We need the skirt that holds a suction pool cleaner on the floor. It spreads the suction under the cleaner, lets water and 6 mm stones in from all sides, and slides over vinyl liner without marking it.

Heights are from the floor, radii from the cleaner's vertical axis. The cleaner turns freely on this part. Its hub is 104 mm in diameter, in a groove from 10.0 to 15.6 mm high. The flange below the groove is 124 mm across, the one above it 120 mm. At the front the upper one bulges out to a radius of 75 mm, also 15.6 mm above the floor, and the bulge sweeps over this part as the cleaner turns. An owner should be able to pull the part off over the lower flange without tools. A roller passes over the edge, so stay under 20 mm at a radius of 200 mm. Width may be 450 mm at most.

The suction holds the cleaner down with up to 25 N. The edge meets walls and folds in the liner all day, in sun and chlorinated water. Make 30,000 a year.

The part has to seal loosely, bend at walls and stretch over a flange, so it is moulded in TPU as a 3 mm sheet, 400 mm across. The TPU must be a polyether grade stabilised against sunlight and chlorine, because polyester grades break down in water.

The hole is 105 mm, which leaves 0.5 mm all round the hub. A bead 4.4 mm high runs in the 5.6 mm groove with 1.2 mm of play. Passing the 124 mm flange stretches the hole by 18 %.

A flat sheet would suck itself shut. This one has eight lobes, each with an upright fin. At its foot the fin is 2.6 mm thick where the sheet touches the floor, and 1.9 mm at the hub, where the sheet lies higher. The sheet touches the floor only along the fins, at a radius of 166 mm, and arches 8 mm between them, so 6 mm stones pass. The lobes' tips curl up to ride over folds, and a 3 mm slit in each lets it fold against a wall. Everything stays below 20 mm, and at the hub the fins are 14.5 mm high, 1.1 mm under the cleaner's bulge.

The mould has two plates that part along the middle of the arched sheet, with the gate at a lobe's tip. The fins have 2° of draft a side.

The part in build123d (millimetres):

```python
"""Disc."""

import math
from build123d import *

DRAFT = 1
LEAD_IN = 0.6
LOBES = 8
DISC_SHEET = 3
DISC_HOLE_R = 52.5
BEAD_R, BEAD_Z, BEAD_HEIGHT = 62, 10.4, 4.4         # runs in the foot's groove
DISC_LINE = [(58, 10.9), (80, 7.9), (110, 4), (140, 1.1), (166, 0), (182, 1.6), (193, 6.7), (201, 13.4), (205, 18.4)]    # radius and height of the underside, along a fin
DISC_ARCH = 8                                       # between two fins the sheet arches this far off the floor, and lets water and dirt in
DISC_SECTIONS = [k * 360 / LOBES / 12 for k in range(13)]
LOBE_EDGE = [(200, 0), (198.5, 5), (191, 9), (179, 12), (168.5, 15), (162.5, 18.5), (160, 22.5)]     # radius, angle
FIN_TOP, FIN_THICK = [(66, 14.5), (156, 11.5), (192.5, 17)], 2.8
SLIT_FROM, SLIT_WIDTH = 193.5, 3
VEINS = [(88, 76), (110, 95), (133, 114), (152, 129), (169, 143), (182, 152)]       # radius at the fins, and midway
VEIN_WIDTH, VEIN_HEIGHT = 1.2, 0.7
FAR = 400


def polar(radius, degrees):
    return Vector(radius * math.cos(math.radians(degrees)), radius * math.sin(math.radians(degrees)))


def turned(*points):
    """A solid of revolution about z, from its (radius, z) corners."""
    with BuildPart() as solid:
        with BuildSketch(Plane.XZ):
            Polygon(*points, align=None)
        revolve(axis=Axis.Z)
    return solid.part


def disc_points(angle, lift):
    """A line along the radius, this far over the sheet's underside and at this angle from a fin."""
    arch = DISC_ARCH * math.sin(math.radians(angle * LOBES / 2)) ** 2
    points = [Vector(r, z + arch * (max(1 - z / BEAD_Z, 0) if r < LOBE_EDGE[-1][0] else 1)) for r, z in DISC_LINE]
    line = Edge.make_spline(points)
    return [point + line.tangent_at(point).rotate(Axis.Z, 90) * lift for point in points]


def disc_spline(points):
    return Edge.make_spline(points, parameters=[r for r, _ in DISC_LINE[:len(points)]])


def radial_plane(angle):
    return Plane((0, 0, 0), x_dir=polar(1, angle), z_dir=polar(1, angle - 90))


def disc_layer(above, below=0):
    """The sheet from one fin to the next, between two heights over its underside: it falls to the floor along the fins, arches between them, and curls up at the tips."""
    with BuildPart() as layer:
        for angle in DISC_SECTIONS:
            with BuildSketch(radial_plane(angle)):
                with BuildLine():
                    lines = [disc_spline(disc_points(angle, lift)) for lift in (below, above)]
                    add(lines)
                    for end in (0, 1):
                        Line(lines[0] @ end, lines[1] @ end)
                make_face()
        loft()
    return layer.part


sector, height = 360 / LOBES, 2 * DISC_LINE[-1][1]
with BuildPart() as veins:
    with BuildSketch():
        for at_fin, midway in VEINS:
            with BuildLine():
                for side in (-VEIN_WIDTH / 2, VEIN_WIDTH / 2):
                    ThreePointArc(polar(at_fin + side, 0.3), polar(midway + side, sector / 2), polar(at_fin + side, sector - 0.3))
                for angle in (0.3, sector - 0.3):
                    Line(polar(at_fin - VEIN_WIDTH / 2, angle), polar(at_fin + VEIN_WIDTH / 2, angle))
            make_face()
    extrude(amount=height)
    add(disc_layer(DISC_SHEET + VEIN_HEIGHT, DISC_SHEET / 2), mode=Mode.INTERSECT)
with BuildPart() as fin:
    with BuildSketch(Plane.XZ):
        with BuildLine():
            TangentArc(*FIN_TOP[1:], tangent=Vector(FIN_TOP[1]) - Vector(FIN_TOP[0]))
            Polyline(FIN_TOP[2], (SLIT_FROM - 0.4, 0), (FIN_TOP[0][0] - 1, 0), *FIN_TOP[:2])
        make_face()
        with BuildLine():
            root = disc_spline(disc_points(0, DISC_SHEET / 3))
            add(root)
            Polyline(root @ 1, (FAR, -1), (0, -1), root @ 0)
        make_face(mode=Mode.SUBTRACT)
    extrude(amount=FIN_THICK, both=True)
    with BuildSketch(Plane.YZ):
        Trapezoid(FIN_THICK, height / 2, 90 - 2 * DRAFT, align=(Align.CENTER, Align.MIN))
    extrude(amount=FAR, mode=Mode.INTERSECT)
with BuildPart() as sheet:
    add(disc_layer(DISC_SHEET))
    with BuildSketch(Plane.XY.offset(-1)):
        with BuildLine():
            for k in range(LOBES):
                for side in (1, -1):
                    Spline(*[polar(r, k * sector + side * angle) for r, angle in LOBE_EDGE], tangents=[polar(side, k * sector + side * angle + 90) for angle in (0, sector / 2)])
        make_face()
        # a slit in each tip lets it fold against a wall
        with PolarLocations(SLIT_FROM, LOBES):
            Rectangle(height, SLIT_WIDTH, align=(Align.MIN, Align.CENTER), mode=Mode.SUBTRACT)
    extrude(amount=height, mode=Mode.INTERSECT)
    add(veins.part)
with BuildPart() as disc:
    # bead
    add(turned((DISC_HOLE_R, BEAD_Z), (DISC_HOLE_R, BEAD_Z + BEAD_HEIGHT - LEAD_IN), (DISC_HOLE_R + LEAD_IN, BEAD_Z + BEAD_HEIGHT),
               (BEAD_R - 1, BEAD_Z + BEAD_HEIGHT), (BEAD_R + 10, BEAD_Z)))
    for part in (sheet.part, fin.part):
        add([part.transformed(rotate=(0, 0, k * sector)) for k in range(LOBES)])

result = disc.part
```
